- One of eight wires that load the end of a short UHF antenna, so that it works as if it were longer.
- Root: a hole 0.4 mm across and 3 mm deep in the mast's flat end. The eight holes lie on a 2.4 mm circle, 45° apart, and the end is 4 mm across.
- It should reach at least 35 mm sideways from its hole.
- Room: at most 29 mm above the mast's end; free below.
- Handled in assembly, then 60,000 g along the mast at -80 °C. It may fold but should not break off.
- 32 a year.

No wire that fits eight to a 4 mm end can hold this reach at 60,000 g, so it is left to fold. A thin wire stands a sharper fold before it breaks. At 0.3 mm it also leaves 0.05 mm a side for adhesive in the hole. Spring-hard 301 comes back after being touched in assembly. How the antenna tunes with its wires folded down has to be tested.

A straight 3 mm leg goes into the hole. Half a millimetre above it the wire turns over through 119°, at a radius of 1.5 mm, five times its thickness. It rises only about 2 mm above the mast.

From there it runs out in a long bow of 150 mm radius and ends 40 mm to the side and 27 mm below the mast's end. Every bend lies in one plane, so a simple pin jig forms all 32. Its pins must bend the wire past the drawn shape, since spring-hard wire springs back. The bow needs this most: at 150 mm radius the wire is strained by only 0.1 %, and it takes no set until about 19 mm. So that length is drawn round a pin of smaller radius than this, found by trial.

The model, in build123d:

```python
"""Whisker."""

from build123d import *

WHISKER_D = 0.3
WHISKER_DEEP = 3
WHISKER_UP = 0.5
WHISKER_BEND_R = 1.5
WHISKER_DROOP, WHISKER_ARM, WHISKER_SWEEP, WHISKER_SWEEP_R, WHISKER_TAIL = 119, 2, 16, 150, 4

with BuildPart() as whisker:
    with BuildLine(Plane.XZ):
        leg = Line((0, -WHISKER_DEEP), (0, WHISKER_UP))
        bend = JernArc((0, WHISKER_UP), (0, 1), WHISKER_BEND_R, -WHISKER_DROOP)
        arm = Line(bend @ 1, bend @ 1 + (bend % 1) * WHISKER_ARM)
        bow = JernArc(arm @ 1, arm % 1, WHISKER_SWEEP_R, -WHISKER_SWEEP)
        Line(bow @ 1, bow @ 1 + (bow % 1) * WHISKER_TAIL)
    with BuildSketch(Plane.XY.offset(-WHISKER_DEEP)):
        Circle(WHISKER_D / 2)
    sweep()

result = whisker.part
```
